Please design the mount that holds a steering servo on the deck of a small aircraft, 300 a year.

The servo lies on its side, with its output shaft horizontal and 13 mm above the flat deck. Its body is 22.8 × 12.2 mm, with the shaft 6.1 mm from the end nearer the mast. Its ears are 32.3 mm long overall, with two holes for M2 screws 27.8 mm apart, and the body reaches 15.9 mm behind the ears' seating face.

The pushrod loads the horn with up to 60 N, up or down, in a plane 17.8 mm in front of that face and 10 mm further out than the shaft. The face stands 17.8 mm from the mast's axis, and the shaft 17 mm from it along the face. A boss of 16 mm radius surrounds the mast, and a cover closes the space at a radius of 51 mm. Above the deck a swashplate surrounds the mast, 19 mm in radius from a height of 32.5 mm and 25 mm from 43 mm. The servo must come out for repair. Some rain gets in.

A flat plate standing on edge does the job without a bend, so its face stays square to the deck. It is cut by laser from 5 mm aluminium, and its holes are finished in a jig.

A window of 23.3 × 12.7 mm takes the servo's body. Beside it are two M2 threads through the full 5 mm, deep enough that no nuts are needed behind. At each end a toe, 4.5 mm high, takes a vertical M2.5 screw into the deck. The screws stand 38.4 mm apart, and the toes are low so that a short ball-ended key reaches them from above. The inner screw, 20.5 mm from the mast's axis, lies under the swashplate, so there the key leans outward by about 20°.

The thickness carries the worst load. An upward pull of 60 N tips the plate about its rear edge, 22.8 mm from the pushrod, while the screws hold it at 2.5 mm: 60 × 22.8 / 2.5 = 550 N, of which the outer screw takes about 340 N. A thinner plate would raise that force and leave less than the present 1.15 mm of wall round the 2.7 mm holes.

CAD program (OpenSCAD, mm):

```openscad
// Servo bracket, drawn lying flat. The origin is on the shaft's axis, in the plate's rear face; +x points to the end nearer the mast, +y down to the deck and +z toward the pushrod.

$fn = 96;
eps = 0.01;

DECK_Z1 = 313;
SERVO_Z = 326;
SERVO_L = 22.8;
SERVO_W = 12.2;
SERVO_HOLES = 27.8;
SERVO_AXIS = 6.1;
BRACKET_T = 5;
BRACKET_L = 33.2;
TOE_L = 5.2;
TOE_H = 4.5;

SERVO_MID = SERVO_AXIS - SERVO_L / 2;
BRACKET_FOOT = SERVO_Z - DECK_Z1;
toe_y = BRACKET_FOOT - TOE_H;

// Points of a quarter arc that starts at angle "from" and turns by "turn".
function arc(x, y, r, from, turn = 90) =
    [for (i = [0 : $fn / 4]) let (a = from + turn * i / ($fn / 4)) [x + r * cos(a), y + r * sin(a)]];

module rounded_rectangle(length, width, r) {
    offset(r = r)
        square([length - 2 * r, width - 2 * r], center = true);
}

module bracket_plan() {
    end = BRACKET_L / 2;
    toe_end = end + TOE_L;
    r = 0.3;
    half = concat(
        arc(end - 3, -9.5 + 3, 3, -90),
        arc(end + r, toe_y - r, r, 180, -90),
        arc(toe_end - r, toe_y + r, r, -90),
        arc(toe_end - r, BRACKET_FOOT - r, r, 0)
    );
    other_half = [for (i = [len(half) - 1 : -1 : 0]) [-half[i][0], half[i][1]]];

    difference() {
        polygon(concat(half, other_half));
        rounded_rectangle(SERVO_L + 0.5, SERVO_W + 0.5, 0.5);
    }
}

module servo_bracket() {
    translate([SERVO_MID, 0, 0])
        difference() {
            linear_extrude(BRACKET_T)
                bracket_plan();

            for (side = [-1, 1]) {
                // tapped holes for the servo's ears
                translate([side * SERVO_HOLES / 2, 0, -eps])
                    cylinder(d = 2, h = BRACKET_T + 2 * eps);

                // screw holes down through the toes
                translate([side * (BRACKET_L + TOE_L) / 2, toe_y - eps, BRACKET_T / 2])
                    rotate([-90, 0, 0])
                        cylinder(d = 2.7, h = TOE_H + 2 * eps);
            }
        }
}

servo_bracket();
```
